Behind the tool flange of an underwater arm, this piece closes the last joint, carries the flange and holds the tool's connector. z 0 is the mouth of the joint's hub; positive goes into the joint.

- Hub: 28 mm bore, floor at z 11.5. Two 1.5 mm O-rings in the bore, in grooves at z 1.8 to 3.8 and 5.3 to 7.3, seal on this piece. Eight M4 on a 20 mm circle, from 22.5°, reach 7 mm; two 2.5 mm pins on a 23 mm circle at 0° and 135° reach 3 mm.
- A 74 mm housing stands still at z 0 while this piece turns.
- Flange: 8 mm thick, 74 mm outside, 31.5 mm bore, rear face at z −5. Twelve M2.5 on a 68 mm circle, from 0°, reach 4.2 mm; a 3 mm dowel on a 50 mm circle at 90° stands 4 mm out. The front 6 mm of its bore must stay free. A slot in its rear face at 165°, 5 mm wide and 2 mm deep, is its share of the way for the plug's lead.
- Connector: M14 × 1 stud with 6 mm of thread, 19 mm head, 2 mm high, with a face seal under it. Behind the thread a 12.5 mm tail runs on to z 11.5. An angled plug's lead needs a 5 mm wide way to the rim at 165°.
- Torque 45 N m peak, sea water at 20 bar.
- 60 a year.

Space round the connector is the problem. Its M14 thread, eight M4 threads and two pins all share a 27.9 mm spigot, with only about 1 mm of metal between the M14 and the M4. I choose 316 stainless for these thin webs in sea water, turn it, and blacken it.

The spigot enters the hub to z 11.5. Outside the joint a band 74 mm across and 4.5 mm thick carries the flange, and stops half a millimetre short of the still housing. Its M2.5 threads go right through, so they use the whole thickness.

A 2 mm pilot centres the flange. It fills only the back of the 8 mm bore, which leaves the front 6 mm free.

The connector sits in a well 20 mm wide and 6.5 mm deep, behind that recess. A 5 mm channel runs from the well to the rim, 2.5 mm into the band. It carries the plug's lead and drains the well.

The part in CadQuery (millimetres):

```python
"""Tool adapter. The dark band: it closes the last hub, and carries the flange."""

import math
import cadquery as cq

SEAM = 0.5  # running gap between two links
SLIP, SEAL_SLIP = 0.04, 0.1  # off the shaft of the pilot that centres the flange; of the spigot, on which the hub's O-rings seal
EDGE, BREAK, LEAD = 0.3, 0.2, 0.6  # broken edge; the same beside a seam; lead-in
FINE = 1
PITCH = 0.7  # of the output screws
DOWEL = 3
OUTPUT_SCREWS = 8
AIR = 0.5  # between what turns and what stands
PIN_ANGLES = (0, 135)
PIN_PLAY = 0.06
SMALL_SCREW = 2.5

# the small joint; z = 0 is the housing's mouth, +z leads to the cover
OUTSIDE = 74
GLAND, BEARING_WIDTH, NUT = 12, 10, 4
CUP_WALL, TUBE_FLANGE = 0.5, 2.5
SPIGOT, SPIGOT_LENGTH = 28, 12
PIN, PIN_FOOT, PIN_CIRCLE = 2.5, 3, 23
OUTPUT_SCREW, OUTPUT_LENGTH, OUTPUT_CIRCLE = 4, 25, 20
SPIGOT_END = SPIGOT_LENGTH - SEAM
OUTPUT_HEAD = GLAND + BEARING_WIDTH + NUT + AIR + CUP_WALL + TUBE_FLANGE

BAND = 4.5
RIM_SCREWS = 12
RIM_CIRCLE = 68
TOOL_RECESS = 31.5
BAND_PILOT, FLANGE_DOWEL_CIRCLE, FLANGE_DOWEL_ANGLE = 2, 50, 90  # the pilot leaves the standard's 6 mm of the recess free
WELL, WELL_DEPTH = 20, 6.5  # the connector's head and its cap lie in this well, behind the recess's floor
OUTLET_THREAD, OUTLET_LENGTH = 14, 6
CHANNEL, CHANNEL_DEPTH, CHANNEL_ANGLE = 5, 2.5, 165  # for the tool's lead, from the well to the rim between two screws
BAND_FACE = -SEAM - BAND
NOSE = BAND_FACE - BAND_PILOT
WELL_FLOOR = NOSE + WELL_DEPTH


def level(z):
    """The plane at this height, looking up."""
    return cq.Workplane("XY", origin=(0, 0, z))


def at_angles(circle, angles):
    """Uneven spots on a circle."""
    return [(circle / 2 * math.cos(math.radians(a)), circle / 2 * math.sin(math.radians(a))) for a in angles]


def hole(d, depth, core, deep):
    """One blind hole as a cutter below z = 0, with the point that the drill leaves."""
    point = core / 2 / math.tan(math.radians(70))
    return (
        cq.Workplane("XZ")
        .polyline([(0, 0), (d / 2, 0), (d / 2, -depth), (core / 2, -depth), (core / 2, -deep), (0, -deep - point)])
        .close()
        .revolve(360, (0, 0), (0, 1))
        .val()
    )


pilot = level(NOSE).circle((TOOL_RECESS - SLIP) / 2).extrude(BAND_PILOT).faces("<Z").edges().chamfer(EDGE)
band = level(BAND_FACE).circle(OUTSIDE / 2).extrude(BAND).edges().edges("%CIRCLE").chamfer(BREAK)
spigot = level(-SEAM).circle((SPIGOT - SEAL_SLIP) / 2).extrude(SPIGOT_END + SEAM).faces(">Z").edges().chamfer(LEAD)
piece = band.union(pilot).union(spigot)

# The way for the tool's lead, half in the band and half in the flange. It lies behind the tool's pilot, and drains the well too.
piece = (
    piece.copyWorkplane(level(NOSE))
    .transformed(rotate=(0, 0, CHANNEL_ANGLE))
    .center(OUTSIDE / 2, 0)
    .rect(OUTSIDE, CHANNEL)
    .cutBlind(BAND_PILOT + CHANNEL_DEPTH)
)

# the well, and the outlet's thread, which goes two pitches past the screw's tip
piece = (
    piece.copyWorkplane(level(NOSE)).circle(WELL / 2).cutBlind(WELL_DEPTH)
    .copyWorkplane(level(WELL_FLOOR)).circle((OUTLET_THREAD - FINE) / 2).cutBlind(SPIGOT_END - WELL_FLOOR)
    .copyWorkplane(level(WELL_FLOOR)).circle(OUTLET_THREAD / 2).cutBlind(OUTLET_LENGTH + 2 * FINE)
)

# the flange's screws and dowel
piece = (
    piece.copyWorkplane(level(BAND_FACE))
    .polarArray(RIM_CIRCLE / 2, 0, 360, RIM_SCREWS)
    .circle(SMALL_SCREW / 2)
    .cutBlind(BAND)
    .copyWorkplane(level(BAND_FACE))
    .pushPoints(at_angles(FLANGE_DOWEL_CIRCLE, [FLANGE_DOWEL_ANGLE]))
    .circle((DOWEL + PIN_PLAY) / 2)
    .cutBlind(BAND)
)

# the output screws and pins in the spigot's end
thread_depth = OUTPUT_LENGTH - OUTPUT_HEAD + SPIGOT_END + 2 * PITCH
screw_hole = hole(OUTPUT_SCREW, thread_depth, OUTPUT_SCREW - PITCH, thread_depth + 2 * PITCH)
pin_depth = PIN_FOOT + AIR
pin_hole = hole(PIN + PIN_PLAY, pin_depth, PIN, pin_depth + 1)
screws = (
    level(SPIGOT_END)
    .polarArray(OUTPUT_CIRCLE / 2, 180 / OUTPUT_SCREWS, 360, OUTPUT_SCREWS)
    .eachpoint(lambda loc: screw_hole.moved(loc))
)
pins = level(SPIGOT_END).pushPoints(at_angles(PIN_CIRCLE, PIN_ANGLES)).eachpoint(lambda loc: pin_hole.moved(loc))

result = piece.cut(screws).cut(pins)
```
